At the end of a rolling rod, a wire EDM needs a head that turns the cutting wire from level to upright and feeds it current. Millimetres from the main wheel's centre; x points away from the rod, z up.

- The rod's end, 14 in diameter with side flats 1 deep, reaches from x -86 to -51.
- Main wheel: 42 outside, hub 16 wide. Its 8 mm axle rocks in two bushes 10 outside and 12 long.
- Idler: 32 outside, hub 16 wide, at x -28, z 27, on an M6 shoulder screw with a 13 head.
- Carbide contact, 16 wide with its insulation, at x -50, z 37, clamped by an M4 screw.
- A swinging fork straddles the head, with 41.2 inside, less 1.2 for washers.
- A spring pulls the fork one way. Its post has an M3 stud 5 long, and stands on the head's far side at x -80, z 0.
- The wire, at 12 N, turns by up to 125°.
- Wheels must come out for replacement, in constant spray.
- 100 a year.

With only 2 x 12 x sin 62.5° = 21 N to carry, the head is shaped by access and alignment. It is milled from stainless 304, which stands the spray.

A 16.1 mm slot, open at top, bottom and nose, takes both wheels and leaves a near cheek of 11.9 mm and a far one of 12. That suits the length of the axle's bushes, and the width of 40 mm fits the fork with its washers. A shallower slot behind the idler holds the contact. Slots of just 16 mm would leave the hubs and the insulated contact no play, so both are milled 16.05 to 16.10 wide. The play lies on the near side, and the far cheek keeps idler and contact in the wire's plane. The bushes are pressed in flush with the sides of the wheels' slot, since the near one would take up all the play if it stood in by 12 - 11.9 = 0.1 mm. Whatever stands out of the head's sides instead is dressed off, to leave the fork's washers their room.

Idler and contact are clamped to the far cheek only. Their screw heads pass through the near cheek, in holes of 14 and 8 mm, so tightening them can't pinch the main wheel. An M27 x 1 thread takes a cap over the idler's screw. The fork's round sides, 56 across, overlap this cap by 28 + 13.5 - 38.9 = 2.6 mm, so the main axle must come out and the fork move aside before the idler can be changed.

The rod enters a bore 36 mm deep. Two M5 set screws on its flat fix the head's angle. The sloping front follows the wire from idler to main wheel and seats a cover.

CAD program (build123d, mm):

```python
"""Head."""

import math
from functools import cache
from itertools import count
from build123d import *

THIN = 1.21
SNUG = 0.02
FLAT = 1  # depth of the flat under a set screw
WIRE_X = 381
UPPER_Z = 1175
LOWER_Z = 835
MAIN_R = 20
IDLER_R = 15
HUB_W = 16
LINK_L = 816
ROD_END = 14
HEAD_W = 40
HEAD_SHANK = -86
HEAD_SLOPE = ((-14, 47), (32, 14))
HEAD_IDLER, FOLLOWER = (-28, 27), (-12, 38)
CONTACT_D, CONTACT_PRESS = 12, 1  # the contact stands proud of the idler's groove, so that the wire bears on it
CONTACT = (-50, HEAD_IDLER[1] + IDLER_R + CONTACT_PRESS - CONTACT_D / 2)
FORK_W = 52
HEAD_ANCHOR = (-80, HEAD_W / 2, 0)
FORK_ANCHOR = (-6, FORK_W / 2, -34)
WHEEL_CAP_THREAD = 27
WHEEL_CAP_SEAT = -14
WHEEL_SLOT_END = -46
SLOT_Y = (-HUB_W / 2 - 0.1, HUB_W / 2)  # play for hubs and contact on the near side; the far side is their seat
CONTACT_FLOOR = 26
PIVOT_BUSH = (10, 12)
TENSION_X = -678
TENSION_Z = 575
TENSION_RISE = 238
LAY_X, SWIVEL_X = -638, -600  # places of two wheels elsewhere on the machine, with the same screws as the idler
PITCH = {3: 0.5, 4: 0.7, 5: 0.8, 6: 1, 8: 1.25, 10: 1.5, 12: 1.75, 16: 2, 20: 2.5}
CLEARANCE = {3: 3.4, 4: 4.5, 5: 5.5, 6: 6.6, 8: 9, 10: 11, 12: 13.5, 16: 17.5}
COUNTERBORE = {3: 6.5, 4: 8, 5: 10, 6: 11, 8: 15, 10: 18, 12: 20}
CAP_HEAD = {3: (5.5, 2.5), 4: (7, 3), 5: (8.5, 4), 6: (10, 5), 8: (13, 6), 10: (16, 8), 12: (18, 10), 16: (24, 14)}  # diameter, key
BUTTON_HEAD = {3: (5.7, 2), 4: (7.6, 2.5), 5: (9.5, 3)}
HEX_HEAD = {8: (13, 5.3), 10: (16, 6.4), 12: (18, 7.5)}  # across flats, height
CAP, BUTTON, HEX, GRUB, STUD, DOWEL = "ISO4762", "ISO7380", "ISO4017", "ISO4026", "ROD", "ISO2338"
CUT = Mode.SUBTRACT
RIGHT = (1, 0, 0)
BACK = (0, 1, 0)
FRONT = (0, -1, 0)
UP = (0, 0, 1)
ACROSS = {"x": (Plane.YZ, RIGHT), "y": (Plane.XZ, BACK), "z": (Plane.XY, UP)}
UPSIDE_DOWN = Rot(180, 0, 0)


def wide(size, middle=0):
    return middle - size / 2, middle + size / 2


def grid(xs, ys, zs):
    """All points with these coordinates; a single number stands for itself."""
    xs, ys, zs = (v if isinstance(v, (tuple, list)) else (v,) for v in (xs, ys, zs))
    return [(x, y, z) for x in xs for y in ys for z in zs]


def heading(frame, way):
    return [round(v, 6) for v in (frame * Pos(way)).position - frame.position]


def facing(frame, point, out):
    """A frame on a face, with +z out of it."""
    return frame * Location(Plane(point, z_dir=out))


def outline(points):
    """A closed sketch; a third number rounds that corner."""
    with BuildSketch() as sketch:
        Polygon(*[p[:2] for p in points], align=None)
        for radius in sorted({p[2] for p in points if len(p) > 2}):
            fillet([sketch.vertices().sort_by_distance((*p[:2], 0))[0] for p in points if p[2:] == (radius,)], radius)
    return sketch.sketch


def push(axis, sketch, span, mode=Mode.ADD):
    """Extrudes a sketch over a span of an axis. Its coordinates are y, z across x; x, z across y; x, y across z."""
    plane, way = ACROSS[axis]
    extrude(Pos(Vector(way) * min(span)) * (plane * sketch), abs(span[1] - span[0]), dir=way, mode=mode)


def prism(axis, points, span, mode=Mode.ADD):
    push(axis, outline(points), span, mode)


def pads(axis, spans_u, spans_v, span, radius=0, mode=Mode.ADD):
    """A rectangle for each pair of spans, with rounded corners."""
    with BuildSketch() as sketch:
        for u in spans_u:
            for v in spans_v:
                with Locations((sum(u) / 2, sum(v) / 2)):
                    size = abs(u[1] - u[0]), abs(v[1] - v[0])
                    RectangleRounded(*size, radius) if radius else Rectangle(*size)
    push(axis, sketch.sketch, span, mode)


def slab(xs, ys, zs, radius=0, mode=Mode.ADD):
    pads("z", [xs], [ys], zs, radius, mode)


def rounds(axis, diameter, span, centres=((0, 0),), mode=Mode.ADD):
    with BuildSketch() as sketch:
        with Locations(*centres):
            Circle(diameter / 2)
    push(axis, sketch.sketch, span, mode)


def bore(axis, diameter, span, centres=((0, 0),)):
    rounds(axis, diameter, span, centres, CUT)


def hexagon(axis, flats, span, mode=Mode.ADD):
    with BuildSketch() as sketch:
        RegularPolygon(flats / 2, 6, major_radius=False)
    push(axis, sketch.sketch, span, mode)


def turned(axis, profile, mode=Mode.ADD):
    """Revolves a profile of (radius, place along the axis) points."""
    plane, about = {"x": (Plane.YX, Axis.X), "y": (Plane.XY, Axis.Y), "z": (Plane.XZ, Axis.Z)}[axis]
    revolve(plane * outline(profile), about, mode=mode)


def stepped(axis, start, steps, lead_in=0.5):
    """A shaft of (diameter, end) steps, with both ends chamfered."""
    profile = []
    for diameter, end in steps:
        profile += [(diameter / 2, start), (diameter / 2, end)]
        start = end
    (r0, first), *middle, (r1, last) = profile
    turned(axis, [(0, first), (r0 - lead_in, first), (r0, first + lead_in), *middle, (r1, last - lead_in), (r1 - lead_in, last), (0, last)])


@cache
def screw(standard, d, length):
    with BuildPart() as part:
        turned("z", [(0, -length), (d / 2 - 0.4, -length), (d / 2, 0.4 - length), (d / 2, 0), (0, 0)])
        if standard == CAP:
            head, key = CAP_HEAD[d]
            turned("z", [(0, 0), (head / 2, 0), (head / 2, 0.9 * d), (0.45 * head, d), (0, d)])
            hexagon("z", key, (0.45 * d, d), CUT)
        elif standard == BUTTON:
            head, key = BUTTON_HEAD[d]
            turned("z", [(0, 0), (head / 2, 0), (head / 2, 0.15 * d), (0.27 * head, 0.55 * d, 0.4 * d), (0, 0.55 * d)])
            hexagon("z", key, (0.2 * d, d), CUT)
        elif standard == HEX:
            hexagon("z", HEX_HEAD[d][0], (0, HEX_HEAD[d][1]))
        elif standard == GRUB:
            hexagon("z", d / 2, (-0.45 * d, 0), CUT)
    return part.part


@cache
def plain_pin(d, length, lead_in):
    with BuildPart() as part:
        stepped("z", 0, [(d, length)], lead_in)
    return part.part


def copies(name, count, first=1):
    return [f"{name}-{k}" for k in range(first, first + count)]


def put(names, way=UP, travel=100):
    """A step of the assembly."""
    return {"put": [names] if isinstance(names, str) else names, "from": list(way), "travel": travel}


class Screws:
    """Like screws or dowels at the same points of each frame. They come from `out`, pass `grip` before their thread, and lie `sink` deep.
    Those in a pocket leave it by the move `then`."""
    def __init__(self, name, standard, d, length, grip, frames, points, out, sink=0, then=(), pitch=0):
        self.name, self.standard, self.d, self.length, self.grip = name, standard, d, length, grip
        self.frames, self.points, self.out, self.sink, self.then = frames, points, out, sink, then
        self.pitch = pitch or PITCH[d]

    def seats(self, piece=Location()):
        """Where the heads bear, seen from a piece's frame."""
        return [piece.inverse() * facing(frame, point, self.out) for frame in self.frames for point in self.points]

    def placed(self):
        if self.standard == DOWEL:
            return [seat * Pos(0, 0, -self.length) * plain_pin(self.d, self.length, self.d / 10) for seat in self.seats()]
        return [seat * screw(self.standard, self.d, self.length) for seat in self.seats()]

    def names(self, frame=None):
        each = len(self.points)
        return copies(self.name, each * len(self.frames)) if frame is None else copies(self.name, each, frame * each + 1)

    def step(self, frame=None, beyond=1):
        at, travel = self.frames[frame or 0], self.length + self.sink + beyond
        if self.then:
            return {"put": self.names(frame), "path": [heading(at, Vector(self.out) * travel), heading(at, self.then)]}
        return put(self.names(frame), heading(at, self.out), travel)

    def steps(self):
        return [self.step(frame) for frame in range(len(self.frames))]


def cut_holes(holes):
    """Cuts holes of (mouth, diameter, depth) as one feature."""
    add([mouth * Solid.make_cylinder(d / 2, depth, -Plane.XY) for mouth, d, depth in holes if depth], mode=CUT)


def drill(piece, *groups):
    """Clearance holes and counterbores in the piece that stands at this frame."""
    seats = [(group, seat) for group in groups for seat in group.seats(piece)]
    cut_holes([*((seat, group.d + SNUG if group.standard == DOWEL else CLEARANCE[group.d], group.grip) for group, seat in seats),
               *((seat * Pos(0, 0, group.sink), COUNTERBORE[group.d], group.sink) for group, seat in seats if group.sink)])


def tap(piece, *groups):
    """Threads and dowels' seats, with room for the lead of tap or reamer."""
    cut_holes((seat * Pos(0, 0, -group.grip), group.d - SNUG * (group.standard == DOWEL), group.length - group.grip + 3.5 * group.pitch)
              for group in groups for seat in group.seats(piece))


WHEEL_X = WIRE_X - MAIN_R
HEADS = [Pos(WHEEL_X, 0, UPPER_Z), Pos(WHEEL_X, 0, LOWER_Z) * UPSIDE_DOWN]
PIVOTS = [Pos(WHEEL_X - LINK_L, 0, z) for z in (UPPER_Z, LOWER_Z)]
SLOPE_MIDDLE, SLOPE_RUN = (Vector(HEAD_SLOPE[0]) + Vector(HEAD_SLOPE[1])) / 2, Vector(HEAD_SLOPE[1]) - Vector(HEAD_SLOPE[0])
HEAD_COVERS = [at * Pos(SLOPE_MIDDLE.X, 0, SLOPE_MIDDLE.Y) * Rot(0, math.degrees(math.atan2(-SLOPE_RUN.Y, SLOPE_RUN.X)), 0) for at in HEADS]
CONTACTS = [at * Pos(CONTACT[0], 0, CONTACT[1]) for at in HEADS]
TENSION = Pos(TENSION_X, 0, TENSION_Z)
LAY_WHEEL, SWIVEL_WHEEL = (Pos(x, 0, LOWER_Z + IDLER_R) for x in (LAY_X, SWIVEL_X))
STANDOFFS = [*(TENSION * Pos(x, 0, TENSION_RISE) for x in wide(4 * IDLER_R)), LAY_WHEEL]
HEAD_IDLERS = [at * Pos(HEAD_IDLER[0], 0, HEAD_IDLER[1]) for at in HEADS]
FOLLOWERS = [at * Pos(FOLLOWER[0], 0, side * FOLLOWER[1]) for at, side in zip(PIVOTS, (1, -1))]
IDLERS = [*HEAD_IDLERS, *FOLLOWERS, *STANDOFFS, TENSION, SWIVEL_WHEEL]
HEAD_SCREWS = Screws("Head set screw", GRUB, 5, 12, -2, HEADS, grid((HEAD_SHANK + 14, HEAD_SHANK + 30), FLAT - ROD_END / 2 - 12, 0), FRONT)
HEAD_COVER_SCREWS = Screws("Head cover screw", BUTTON, 3, 6, THIN, HEAD_COVERS, grid(8, wide(28), THIN), UP)
CONTACT_SCREWS = Screws("Contact screw", CAP, 4, 25, HUB_W, CONTACTS, [(0, -HUB_W / 2, 0)], FRONT, (HEAD_W - HUB_W) / 2)
HEAD_ANCHORS, FORK_ANCHORS = (Screws(name, STUD, 3, 5, 0, HEADS, [at], BACK)
                              for name, at in (("Head spring anchor", HEAD_ANCHOR), ("Fork spring anchor", FORK_ANCHOR)))
AXLE_STUDS = Screws("Shoulder screw", STUD, 6, 10, 0, IDLERS + PIVOTS, [(0, HUB_W / 2, 0)], FRONT)


@cache
def make_head():
    brow, nose = HEAD_SLOPE
    with BuildPart() as part:
        prism("y", [(HEAD_SHANK, -19), (nose[0], -19, 8), nose, brow, (-60, brow[1], 3), (-60, 19, 5), (HEAD_SHANK, 19)], wide(HEAD_W))
        slab((WHEEL_SLOT_END, nose[0]), SLOT_Y, wide(2 * brow[1]), mode=CUT)
        slab((HEAD_SHANK, WHEEL_SLOT_END), SLOT_Y, (CONTACT_FLOOR, brow[1]), mode=CUT)
        bore("x", ROD_END, (HEAD_SHANK, HEAD_SHANK + 36))
        bore("y", PIVOT_BUSH[0], wide(HEAD_W))
        bore("y", WHEEL_CAP_THREAD, (-HEAD_W / 2, WHEEL_CAP_SEAT + 3), [HEAD_IDLER])
        bore("y", 14, (-HEAD_W / 2, 0), [HEAD_IDLER])
        drill(HEADS[0], CONTACT_SCREWS)
        tap(HEADS[0], HEAD_SCREWS, CONTACT_SCREWS, AXLE_STUDS, HEAD_COVER_SCREWS, HEAD_ANCHORS)
    return part.part


result = make_head()
```
